Bolts cross the thin carbon legs of a drone where they enter their metal fittings. Tightening such a bolt would crush the tube, so something inside must take the squeeze. 1,800 a year.

Measured from the leg's axis, along the bolt:
- Tube: 30 mm outside, 27 inside, with a 6.1 mm hole through both walls.
- Fitting: bored 30.1 mm. Its near wall has a 6.1 mm hole, its far wall only 3.4 mm.
- Bolt: M3 × 35 with a 5.5 mm head, entering from the near side. The nut is 2.4 mm thick, seated 16.3 mm out on the far side, and must be filled with thread.
- The leg's thrust goes into a shoulder. This joint only stops the leg from pulling out or turning.
- Outdoor use.

A tubular spacer takes the bolt's squeeze in place of the leg. It slides in through the near wall, crosses the tube and stands against the far wall of the fitting's bore. The bolt head fits inside the 6.1 mm hole and presses on the spacer's end, so the clamping force never reaches the carbon.

The length follows from that. The rim, with its 0.3 mm chamfer, meets the round bore 14.8 mm from the axis. To fill the nut, the 35 mm bolt's head must sit 16.3 mm out on the other side. Together that makes 31.1 mm.

The outside is 6 mm, an easy sliding fit that still locates the leg. The 3.2 mm bore clears the M3 bolt and leaves a 1.4 mm wall. Turned from aluminium 6061 bar, drilled from both ends and anodised, it is light and quick to make.

CAD program (FreeCAD, mm):

```python
"""Leg pin. A spacer on a through bolt.

z runs along the bolt from the end that stands against the fitting's far wall; the leg's axis crosses at z = 14.8.
"""

import FreeCAD as App
import Part
from FreeCAD import Vector

POST_EDGE = 0.3
CROSS_D = 6
LEG_PIN_BORE = 3.2
LEG_PIN_L = 31.1


def hole(shape, at, along, d, depth):
    """A flat-bottomed hole from a point."""
    return shape.cut(Part.makeCylinder(d / 2, depth, Vector(*at), Vector(*along)))


pin = Part.makeCylinder(CROSS_D / 2, LEG_PIN_L)
pin = pin.makeChamfer(POST_EDGE, [e for e in pin.Edges if isinstance(e.Curve, Part.Circle)])
pin = hole(pin, (0, 0, 0), (0, 0, 1), LEG_PIN_BORE, LEG_PIN_L)

result = pin
Part.show(result)
```
